Please design the tube that carries a washbasin's waste from flange to trap and holds the stopper lever's pivot. Depths are from the underside of the flange's rim, on the drain's axis.

- Flange: M39x1.5 female thread, reaching down to 16, with a stop lip at 4 and a 32 mm throat.
- Basin floor, hollow for the overflow, 38 to 51 mm thick. Overflow water enters your part between 16 and 36. Gaskets, washer and an M39x1.5 nut add 16.7 mm to the floor's thickness.
- Lever: 12.5 mm ball at depth 87, 28 mm behind the axis, between two 16 mm seat rings that reach 5 mm either side of its centre. An M20x1 cap nut presses them. The 5 mm rod swings 10.5 degrees up and down and reaches inside. Up to 250 N acts across the ball.
- Tailpiece: 31.75 mm, 27 threads per inch, 10 mm deep.
- A 31 mm guide slides inside.

Yearly: 20,000.

A long tube with a side boss wastes metal if cut from bar, so it is gravity die cast in CC754S brass round a sand core, then turned at its three ends. The core leaves a 32 mm bore for the guide. The plain tube is 38 mm outside, with a 3 mm wall.

The thickest floor puts the nut's underside at 51 + 16.7 = 67.7 mm, so the M39x1.5 thread runs from 4 to 68. Under its root the wall is 2.6 mm.

Two 12 mm overflow ports at depth 25 span 19 to 31, inside the window allowed.

The boss is bored 16.1 mm for the seats, down to 23 mm from the axis. Beyond that a 12 mm hole lets the rod swing: where it enters the tube, the rod's edge is 4.8 mm off centre. The boss ends 1 mm short of the cap nut's floor, which leaves room to tighten the seats.

The tailpiece thread is 8 mm long with a relief behind it.

The model, in FreeCAD:

```python
"""Drain body."""

import math
import FreeCAD as App
import Part
from FreeCAD import Vector

TAIL_THREAD = (31.75, 0.941)  # 1 1/4-27 tube thread, sealed with tape
DRAIN_THREAD = (39, 1.5)
CAP_THREAD = (20, 1)
RELIEF_OVER = 0.3
THROAT_Z = (-4, -3)
DRAIN_TOP, DRAIN_THREAD_END, DRAIN_END, DRAIN_D, DRAIN_BORE = THROAT_Z[0], -68, -113, 38, 32
OVERFLOW_D = 12
OVERFLOW_Z = -25
TAIL_BORE = 29
TAIL_IN = 8
TAIL_SEAT = 10
PIVOT_Y, PIVOT_Z, BOSS_D, BOSS_ROOT, BOSS_END, BOSS_BORE, BOSS_HOLE = 28, -87, 24, 23, 32, 16.1, 12
SEAT_SPAN = (1, 5)


def turned(*points):
    """Round piece through (diameter, height), about the Z axis."""
    profile = [Vector(d / 2, 0, h) for d, h in points]
    face = Part.Face(Part.makePolygon(profile + profile[:1]))
    return face.revolve(Vector(0, 0, 0), Vector(0, 0, 1), 360)


d = DRAIN_THREAD[0]
relief_d = TAIL_THREAD[0] + RELIEF_OVER
neck = DRAIN_END + TAIL_SEAT + 2
shoulder = DRAIN_THREAD_END - 3

barrel = turned(
    (0, DRAIN_END),
    (DRAIN_D, DRAIN_END),
    (DRAIN_D, shoulder),
    (d, shoulder + d - DRAIN_D),
    (d, DRAIN_TOP - 1),
    (d - 2, DRAIN_TOP),
    (0, DRAIN_TOP),
)

# pivot boss, with 2 degrees of draft up to the cap thread
boss = turned(
    (0, 0),
    (BOSS_D, 0),
    (BOSS_D - 2 * BOSS_ROOT * math.tan(math.radians(2)), BOSS_ROOT),
    (CAP_THREAD[0], BOSS_ROOT),
    (CAP_THREAD[0], BOSS_END - 0.6),
    (CAP_THREAD[0] - 1.2, BOSS_END),
    (0, BOSS_END),
)
boss.Placement = App.Placement(Vector(0, 0, PIVOT_Z), App.Rotation(Vector(1, 0, 0), -90))

# the root of the boss, where it meets the barrel
body = barrel.fuse(boss).removeSplitter()
root = [e for e in body.Edges if all(10 < v.Y < 20 for v in e.Vertexes)]
body = body.makeFillet(2.5, root)

# waterway, with the tail thread and its relief at the low end
waterway = turned(
    (0, DRAIN_END),
    (TAIL_THREAD[0], DRAIN_END),
    (TAIL_THREAD[0], DRAIN_END + TAIL_IN),
    (relief_d, DRAIN_END + TAIL_IN),
    (relief_d, DRAIN_END + TAIL_SEAT),
    (TAIL_BORE, DRAIN_END + TAIL_SEAT),
    (TAIL_BORE, neck),
    (DRAIN_BORE, neck + 4),
    (DRAIN_BORE, DRAIN_TOP),
    (0, DRAIN_TOP),
)
body = body.cut(waterway)

# pivot seat and hole, from the end of the boss
boss_face = Vector(0, BOSS_END, PIVOT_Z)
inward = Vector(0, -1, 0)
body = body.cut(Part.makeCylinder(BOSS_BORE / 2, BOSS_END - (PIVOT_Y - SEAT_SPAN[1]), boss_face, inward))
body = body.cut(Part.makeCylinder(BOSS_HOLE / 2, BOSS_END, boss_face, inward))

# overflow holes, front and back
overflow = Part.makeCylinder(OVERFLOW_D / 2, 2 * d, Vector(0, -d, OVERFLOW_Z), Vector(0, 1, 0))
result = body.cut(overflow)
Part.show(result)
```
